Two identical half rings, hinged together, clamp a pair of KF40 vacuum flanges. Datum: the pipe's axis, x across, z toward the crown.

- Flanges: 55 mm diameter, backs tapered 15 degrees, 9.9 mm over both rims when seated, 11.0 before the seal is squeezed. Tube 44.5 mm.
- Hinge pin at x -36.7, z 6.6, through a link 2 mm thick and 7.5 wide. The other half's pin is 12.4 mm away.
- Bolt pin at x 39.5, z 6.0, through an eye 8 mm across and 5 thick.
- In the opposite half, the M5 bolt swings in from outside. Its 9 mm washer bears at z 13.2 and must not slide off.
- Pins: 2.45 mm, 15.8 long, with a 2.7 mm knurl at one end.
- Loads: 2 kN at the bolt, 2.15 kN at the hinge, without breaking.
- The halves must not meet before the flanges seat.
- At most 18 mm along the pipe and 45 g.
- 100,000 a year.

The mass limit and 100,000 pieces a year point to die-cast aluminium A380, at about 35 g. The die opens square to the split face, so the groove needs no slide.

The split face stops 0.8 mm short of the pipe's axis, which leaves room to pull the flanges home. The groove is 9.8 mm wide at the rims, with 15 degree flanks and R2.4 root corners. Its radius is 0.4 mm over the flanges', so the crown bears first. Toward the ends it widens to 11 mm, to take the unsqueezed stack.

A 2.3 mm slot takes the link. A 5.3 mm fork takes either the eye or the passing bolt, so one casting serves both places. The slots' floors lean, which leaves 2.6 and 5.1 mm of wall behind the groove's ends. Nibs 0.4 mm high keep the washer on its seat. The pin holes are drilled to 2.5 mm, a slip fit for the shank and a tight one for the knurl.

At 2 kN a small local set is likely; breaking strength is to be tested.

The part in CadQuery (millimetres):

```python
"""Half ring. The split face is z = 0, so the pipe's axis lies at z = -0.8."""

from math import radians, sqrt, tan
import cadquery as cq

FLANGE_D = 55
GROOVE_W = 9.8  # at the flanges' rim
FLANK_ANGLE = 15
ROOT_D, ROOT_R = 59, 2.4
BORE_D = 48.2
CROWNING = 0.4  # the groove's radius is so much over the flanges', so the crown bears first and the ends follow
LEAD_W, LEAD_DROP = 11, 2.6  # at the flanges' rim, and how far they then stand off their seat
RAMP_ANGLE = 40  # from the lead-in up to the flank
RING_D, RING_W = 70, 16
TAKE_UP = 0.8  # the split face stops short of the pipe's axis, so the lugs stand apart on a joint
SIDE_DRAFT, END_DRAFT = 0.8, 1.5  # the sanded sides keep the die's draft
EDGE_R, CORNER_R = 0.7, 1.5
HINGE_X, EAR_R, SHOULDER_R = -36.7, 5.8, 14
HINGE_SLOT_W, HINGE_SLOT_X = 2.3, -32.5
LUG_X, LUG_H, TOE_R = 44, 12.4, 0.9
NIB_TOP, NIB_L, NIB_RAMP, NIB_R = 12.8, 1.8, 0.8, 0.9  # keeps the washer on the prongs
SEAT_D, SEAT_DRAFT = 9.5, 10
FORK_W, FORK_X = 5.3, 35  # sawn close to the eye, to keep the pin's span short
HINGE_SLOT_LEAN, FORK_LEAN = 3, -9  # the slots' floors lean, for a thicker wall behind the groove's ends
BOLT_X, BOLT_Z = 39.5, 5.2
PIN_HOLE_D = 2.5  # drilled
HINGE_SLOT_FLOOR = cq.Location((HINGE_SLOT_X, 0, 0), (0, 1, 0), HINGE_SLOT_LEAN)
FORK_FLOOR = cq.Location((FORK_X, 0, 0), (0, 1, 0), FORK_LEAN)


def slope(angle):
    return tan(radians(angle))


def under_half_ring(reach=60):
    """What lies under the ear, the split face, the bore and the lug's toe, seen along the pipe."""
    bore = cq.Workplane("XZ", origin=(0, 0, -TAKE_UP)).circle(BORE_D / 2).extrude(RING_W, both=True)
    return (
        cq.Workplane("XZ")
        .moveTo(-reach, -reach)
        .lineTo(reach, -reach)
        .lineTo(reach, TOE_R)
        .lineTo(LUG_X, TOE_R)
        .radiusArc((LUG_X - TOE_R, 0), TOE_R)
        .lineTo(HINGE_X, 0)
        .radiusArc((HINGE_X - EAR_R, EAR_R), EAR_R)
        .lineTo(-reach, EAR_R)
        .close()
        .extrude(RING_W, both=True)
        .union(bore)
        .edges(cq.selectors.BoxSelector((-BORE_D / 2, -1, -0.5), (BORE_D / 2, 1, 0.5)))
        .fillet(CORNER_R)
    )


def half_ring_body():
    """The half ring before its groove, slots and holes."""
    nib_x = LUG_X - NIB_TOP * slope(END_DRAFT)
    foot_x = sqrt((RING_D / 2) ** 2 - TAKE_UP**2)

    # Ring, ear and lug
    ear = (
        cq.Workplane("XZ")
        .moveTo(HINGE_X - EAR_R, 0)
        .lineTo(HINGE_X - EAR_R, EAR_R)
        .threePointArc((HINGE_X, 2 * EAR_R), (HINGE_X + EAR_R, EAR_R))
        .lineTo(HINGE_X + EAR_R, 0)
        .close()
        .extrude(RING_W, both=True)
    )
    lug = (
        cq.Workplane("XZ")
        .polyline([(0, 0), (LUG_X, 0), (nib_x, NIB_TOP), (nib_x - NIB_L, NIB_TOP),
                   (nib_x - NIB_L - NIB_RAMP, LUG_H), (0, LUG_H)])
        .close()
        .extrude(RING_W, both=True)
    )
    half = (
        cq.Workplane("XZ")
        .moveTo(-foot_x, 0)
        .threePointArc((0, RING_D / 2 - TAKE_UP), (foot_x, 0))
        .close()
        .extrude(RING_W, both=True)
        .union(ear)
        .edges("|Y").edges(">Z").fillet(SHOULDER_R)
        .union(lug)
        .edges(cq.selectors.BoxSelector((BOLT_X, -1, BOLT_Z), (LUG_X, 1, RING_D))).fillet(NIB_R)
        .edges(cq.selectors.NearestToPointSelector((RING_D / 2, 0, LUG_H))).fillet(CORNER_R)
    )

    # Drafted sides with rounded edges
    top_w = RING_W - RING_D * slope(SIDE_DRAFT)
    sides = (
        cq.Workplane("YZ")
        .polyline([(-RING_W / 2, 0), (RING_W / 2, 0), (top_w / 2, RING_D / 2), (-top_w / 2, RING_D / 2)])
        .close()
        .extrude(RING_D, both=True)
    )
    half = half.intersect(sides).faces("<Y or >Y").edges("not <Z").fillet(EDGE_R)

    # Bore with rounded lip ends, and the undersides of ear and lug
    half = half.cut(under_half_ring())

    # The washer's seat behind the nibs
    seat = cq.Solid.makeCone(SEAT_D / 2, SEAT_D / 2 + slope(SEAT_DRAFT), 1, cq.Vector(BOLT_X, 0, LUG_H))
    return half.cut(cq.Workplane(obj=seat))


def groove():
    """The room for the flanges: the groove and its lead-in, each turned about a centre of its own."""
    rim, flank = FLANGE_D / 2, slope(FLANK_ANGLE)
    depth, floor = rim - BORE_D / 2 + 1, ROOT_D / 2 - rim

    seat_r = rim + CROWNING
    floor_y, mouth_y = GROOVE_W / 2 - floor * flank, GROOVE_W / 2 + depth * flank
    section = (
        cq.Sketch()
        .polygon([(seat_r - depth, -mouth_y), (seat_r + floor, -floor_y), (seat_r + floor, floor_y),
                  (seat_r - depth, mouth_y), (seat_r - depth, -mouth_y)])
        .vertices(">X")
        .fillet(ROOT_R)
    )
    seated = (
        cq.Workplane("XY", origin=(0, 0, -TAKE_UP - CROWNING))
        .placeSketch(section)
        .revolve(180, (0, 0, 0), (0, -1, 0))
    )

    floor_y, mouth_y = LEAD_W / 2 - floor * slope(RAMP_ANGLE), LEAD_W / 2 + depth * flank
    entering = (
        cq.Workplane("XY", origin=(0, 0, -TAKE_UP - LEAD_DROP))
        .polyline([(rim - depth, -mouth_y), (rim, -LEAD_W / 2), (rim + floor, -floor_y),
                   (rim + floor, floor_y), (rim, LEAD_W / 2), (rim - depth, mouth_y)])
        .close()
        .revolve(180, (0, 0, 0), (0, -1, 0))
    )
    return seated.union(entering)


hinge_slot = (
    cq.Workplane(cq.Plane(HINGE_SLOT_FLOOR))
    .center(-RING_D / 2, 0)
    .box(RING_D, HINGE_SLOT_W, RING_D)
)
fork = (
    cq.Workplane(cq.Plane(FORK_FLOOR))
    .center(RING_D / 2, 0)
    .box(RING_D, FORK_W, RING_D)
)
pin_holes = (
    cq.Workplane("XZ")
    .pushPoints([(HINGE_X, EAR_R), (BOLT_X, BOLT_Z)])
    .circle(PIN_HOLE_D / 2)
    .extrude(RING_W, both=True)
)

result = half_ring_body().cut(groove()).cut(hinge_slot).cut(fork).cut(pin_holes)
```
